A pipette's thumb knob is a cap 22 mm across, and this part joins it to the encoder below, turning it and passing on 500,000 presses of 4 N in five years, amid wiping with 70% ethanol. Measured up from a floor in the handle's cover, the encoder's knurled 6 mm shaft ends at 8.9 mm and clicks 0.5 mm down; the part must land on that floor after 0.8 mm, inside a bore 11.1 mm across and 1.9 mm deep, beside a slot 6.6 mm wide for the shaft. The cap's rim lies at 8.2 mm, and its 18 mm socket has a bead 17.3 mm inside, 0.6 to 1 mm above the rim, and a blade 9 x 1.38 mm that starts 2 mm above the rim; 5,000 a year.

What matters here is that the cover limits how far a hard press can force the encoder's switch. The shaft's seat is 8.1 mm deep, so with the shaft's end against its roof the foot stands 8.9 - 8.1 = 0.8 mm off the floor, 0.3 mm beyond the click. The foot is 10.5 mm across, which leaves 0.3 mm a side in the bore.

I mould it in acetal, which is tough enough for a seat 0.2 mm tight on the knurl; the mouth opens to 6.2 mm to start the shaft.

A flange 20.6 mm across carries the cap's rim. Above it two barbs, 11 mm wide, catch 0.32 mm behind the bead, and their sloping undersides take up play. A ring-shaped pocket leaves the wall behind them about 1.3 mm thick, so that it can give as the cap snaps on. The blade sits in a 1.4 mm slot, so turning doesn't rely on the snap. Two slides form the barbs' undersides.

CAD program (CadQuery, mm):

```python
"""Knob stem. Origin under its foot, 0.8 mm above the cover's floor.

KNOB_AT and ENCODER_AT are heights in the handle: of this origin, and of the shoulder from which the encoder's shaft rises 20 mm.
"""

import cadquery as cq

KNOB_AT = 102.2
KNOB_SEAT = 18
STEM_H = 7.4
KNOB_BEAD = 0.35
KNOB_BARB_W = 11
KNOB_KEY = 1.4
ENCODER_AT = 90.3


def turned(*points):
    """A profile of (r, z) points, revolved about Z."""
    return cq.Workplane("XZ").polyline(points).close().revolve(360, (0, 0, 0), (0, 1, 0))


crest, depth, top = KNOB_SEAT / 2 - 0.03, ENCODER_AT + 20 - KNOB_AT, STEM_H + 3
spigot = crest - KNOB_BEAD

stem = turned((0, 0), (5.25, 0), (5.3, 2.8), (7.6, 2.8), (7.75, 5.6), (10.3, STEM_H - 0.5), (10.3, STEM_H), (spigot, STEM_H), (spigot - 0.05, top),
              (7.4, top), (7.3, STEM_H), (6.1, 6.2), (6, 4.6), (4.7, 4.6), (4.6, top), (0, top))

# two barbs for the cap's bead
barbs = (
    turned((8, 0.35), (crest, 1.32), (crest, 1.8), (spigot - 0.1, top - STEM_H), (8, 2))
    .intersect(cq.Workplane("XY").box(KNOB_BARB_W, 20, 4, centered=(True, True, False)))
    .translate((0, 0, STEM_H))
)
stem = stem.union(barbs)

stem = stem.cut(turned((0, 0), (3.1, 0), (2.9, 1), (2.9, depth), (0, depth)))  # 0.2 tight on the encoder's knurled shaft 6

# slot for the cap's key
stem = stem.cut(cq.Workplane("XY", origin=(0, 0, top)).box(10, KNOB_KEY, 2.4))

result = stem
```
